The top edge of a sheet-metal hopper is sharp, and people lean over it to pour grain. We need a guard for the edge of each end wall, 4,000 a year. The sheet is 1.21 mm thick and leans outward 11.5° from upright. Its edge is straight.

At both corners the guard meets those of the side walls, which have the same section and lean 17°. Their centre lines run parallel, 208.3 mm apart at the guard's mid-height, and the corners are square seen from above. The joints must close without a gap or a sharp point. The guard must stay on when the hopper is lifted by its rim or knocked with 50 N, and it goes on by hand after the hopper is bolted together. Damp rooms and grain dust.

A soft edge that grips by itself needs no fasteners, so this is an extruded EPDM trim, pushed over the sheet. EPDM stands damp well.

The section is 5 mm thick and 7.5 mm high with fully round ends, so no edge meets the hand. Its slot is 0.8 mm wide for 1.21 mm sheet, and the rubber has to spread and pinch. The slot is 5.25 mm deep, with 2.1 mm of rubber on each side and 2.25 mm above the sheet's edge.

The length is 208.3 mm along the middle. Both ends are mitred at 45° seen from above. The cuts allow for the 11.5° lean, so the joint faces stand upright and match the side trims, although those lean more. The joints are bonded, which makes them the part's weak spot.

The model, in OpenSCAD:

```openscad
// End rim.

$fn = 96;

BLOCK_W = 75;
SHEET = 1.21;
HOPPER_H = 220;  // from the top of the frame to the middle of the rim
END_LEAN = 11.5;
SIDE_LEAN = 17;
RIM_W = 5;
RIM_H = 7.5;
RIM_SLOT = 0.8;  // the slot pinches the sheet, whose edge stands RIM_SEAT above the rim's middle
RIM_SEAT = 1.5;
SIDE_SLOPE = HOPPER_H / cos(SIDE_LEAN) - SHEET / 2 * tan(SIDE_LEAN) + RIM_SEAT;

half_length = BLOCK_W / 2 + (SIDE_SLOPE - RIM_SEAT) * sin(SIDE_LEAN) - SHEET / 2 * cos(SIDE_LEAN);
lean = END_LEAN;

// Rubber edge trim along x, with y up the wall, reaching length to each side.
module rim_strip(length) {
    rotate([90, 0, 90])
        linear_extrude(2 * length, center = true)
            difference() {
                hull()
                    for (s = [-1, 1])
                        translate([s * (RIM_H - RIM_W) / 2, 0])
                            circle(d = RIM_W);
                translate([RIM_SEAT - RIM_H / 2, 0])
                    square([RIM_H, RIM_SLOT], center = true);
            }
}

module mitre() {
    translate([half_length, 0, 0])
        rotate([lean, 0, 0])
            rotate([0, 45, 0])
                translate([-2 * RIM_H, -2 * RIM_H, 0])
                    cube([4 * RIM_H, 4 * RIM_H, 2 * RIM_H]);
}

difference() {
    rim_strip(half_length + RIM_H);
    mitre();
    mirror([1, 0, 0]) mitre();
}
```
